The motor that turns a robot arm stands on the turntable with its shaft pointing down through a 40 mm opening. Seated directly, its shaft would foul a fixed wheel below. A part is needed between motor and turntable.

Seen from the turntable's top face:
- the fixed wheel has a recess whose floor lies 30 mm below, and the shaft's end should clear that floor by at least 1.5 mm; the recess's rim stands 3 mm higher, and stays at least 1 mm outside the shaft;
- the motor may rise by no more than 5.5 mm before its encoder meets the deck above;
- a cable bush beside the motor has a collar 47 mm across and 1 mm high. Its centre lies 52 mm and 63 mm from the shaft's axis, measured along the motor's sides; with the belt tightened by the full 2 mm, these become 53.4 mm and 61.5 mm.

The motor has an 86 mm square flange, a centring boss 73 mm across and 2 mm high, a shaft 32 mm long from the flange face, and four M5 screws on a 69.6 mm square. These screws run on into the turntable, where the motor slides 2 mm each way to tension its belt. 150 are needed a year.

The shaft is 32 mm long and has 30 mm of room, so it needs at least 3.5 mm of lift. The encoder allows 5.5. I choose 4 mm, which leaves 2 mm under the shaft and 1.5 mm over the encoder.

The plate is 6061, milled in two set-ups. It is only clamped between two flat faces, so strength decides nothing. Its outline repeats the motor's 86 mm square, but with corners of 8 mm where the motor has 5 mm, so the flange is supported all round except for the last 1.2 mm at each corner. With 5 mm corners, one would meet the cable bush's collar after 0.5 mm of tightening, and overlap it by 0.4 mm at the full 2 mm. Corners of 8 mm leave 0.8 mm there; the motor's own flange passes above the collar.

The boss is wider than the turntable's opening, so the plate has to swallow it: a bore of 73.1 mm right through, which also centres the plate on the motor. That leaves 6.4 mm of metal at the middle of each side. Four plain 5.5 mm holes pass the screws. Slots aren't needed, because the plate slides with the motor.

CAD program (build123d, mm):

```python
"""Motor plate."""

import math
from typing import NamedTuple
from build123d import *

def polar(radius, angle, about=(0, 0)):
    return (about[0] + radius * math.cos(math.radians(angle)), about[1] + radius * math.sin(math.radians(angle)))


def heading(a, b):
    return math.degrees(math.atan2(b[1] - a[1], b[0] - a[0]))


def square_of(side, about=(0, 0)):
    return [(about[0] + i * side / 2, about[1] + j * side / 2) for i in (-1, 1) for j in (-1, 1)]


def rounded(corners, closed=False):
    """Lines and arcs along corners (x, y) or (x, y, radius)."""
    runs = []
    for k, corner in enumerate(corners):
        here, radius = corner[:2], corner[2] if len(corner) > 2 else 0
        if not radius:
            runs.append((here, None, here))
            continue
        arrive, leave = heading(corners[k - 1], here), heading(here, corners[(k + 1) % len(corners)])
        half = ((leave - arrive + 180) % 360 - 180) / 2
        reach, rise = radius * abs(math.tan(math.radians(half))), radius / math.cos(math.radians(half)) - radius
        runs.append((polar(-reach, arrive, here), polar(rise, arrive + half + math.copysign(90, half), here), polar(reach, leave, here)))
    return linked(runs, closed)


def linked(runs, closed):
    """Arcs (start, middle, end) with a line from each to the next."""
    edges = []
    for k, (start, middle, end) in enumerate(runs):
        if middle:
            edges.append(Edge.make_three_point_arc(start, middle, end))
        onward = runs[(k + 1) % len(runs)][0]
        if (closed or k < len(runs) - 1) and math.dist(end, onward) > 1e-4:
            edges.append(Edge.make_line(end, onward))
    return edges


def outline(*corners):
    return Face(Wire(rounded(corners, closed=True)))


def oblong(x0, y0, x1, y1, radius=0):
    return outline((x0, y0, radius), (x1, y0, radius), (x1, y1, radius), (x0, y1, radius))


NEAR, FAR = 1, -1
FLIP = Rot(180, 0, 0)


def on(spot, z, side=NEAR, angle=0):
    """A place z from the middle plane on that side, looking outward."""
    return Pos(*spot, side * z) * Rot(0, 0, angle) * (FLIP if side == FAR else Pos())


CLEARANCE = {3: 3.4, 4: 4.5, 5: 5.5, 6: 6.6}
LEAD_IN = 0.4


class Stepper(NamedTuple):
    frame: float
    length: float
    holes: float
    screw: int
    pilot: float
    shaft: int
    reach: float
    brake: tuple          # diameter, length
    encoder: tuple        # diameter, length, length of its socket

    @property
    def tail(self):
        return self.brake[1] + self.encoder[1]


BIG_MOTOR = Stepper(86, 80, 69.6, 5, 73, 14, 32, (71, 19), (34, 10, 8))
MOTOR_PLATE_T = 4                                     # lifts the end of the motor's shaft 2 clear of the base wheel
MOTOR_PLATE_R = 8                                     # its corners pass the cable bush's collar when the belt is tightened
HANGING = (Align.CENTER, Align.CENTER, Align.MAX)
CUT = Mode.SUBTRACT


def slab(face, z0, z1, mode=Mode.ADD, place=Pos()):
    """face, extruded from z0 to z1 along the z of place."""
    extrude(place * Pos(0, 0, z0) * face, z1 - z0, dir=Plane(place).z_dir, mode=mode)


def holes(places, diameter, depth, start=0):
    """Round holes that go in from each place, from start to depth."""
    with Locations(*[place * Pos(0, 0, -start) for place in places]):
        Cylinder(diameter / 2, depth - start, align=HANGING, mode=CUT)


def sink(places, mouth, diameter):
    with Locations(*places):
        Cone(diameter / 2, mouth / 2, (mouth - diameter) / 2, align=HANGING, mode=CUT)


def bore(places, diameter, depth):
    """A fitting bore with its lead-in."""
    holes(places, diameter, depth)
    sink(places, diameter + 2 * LEAD_IN, diameter)


half = BIG_MOTOR.frame / 2
with BuildPart() as plate:
    slab(oblong(-half, -half, half, half, MOTOR_PLATE_R), 0, MOTOR_PLATE_T)
    bore([on((0, 0), MOTOR_PLATE_T)], BIG_MOTOR.pilot + 0.1, MOTOR_PLATE_T)
    holes([on(spot, MOTOR_PLATE_T) for spot in square_of(BIG_MOTOR.holes)], CLEARANCE[BIG_MOTOR.screw], MOTOR_PLATE_T)

result = plate.part
```
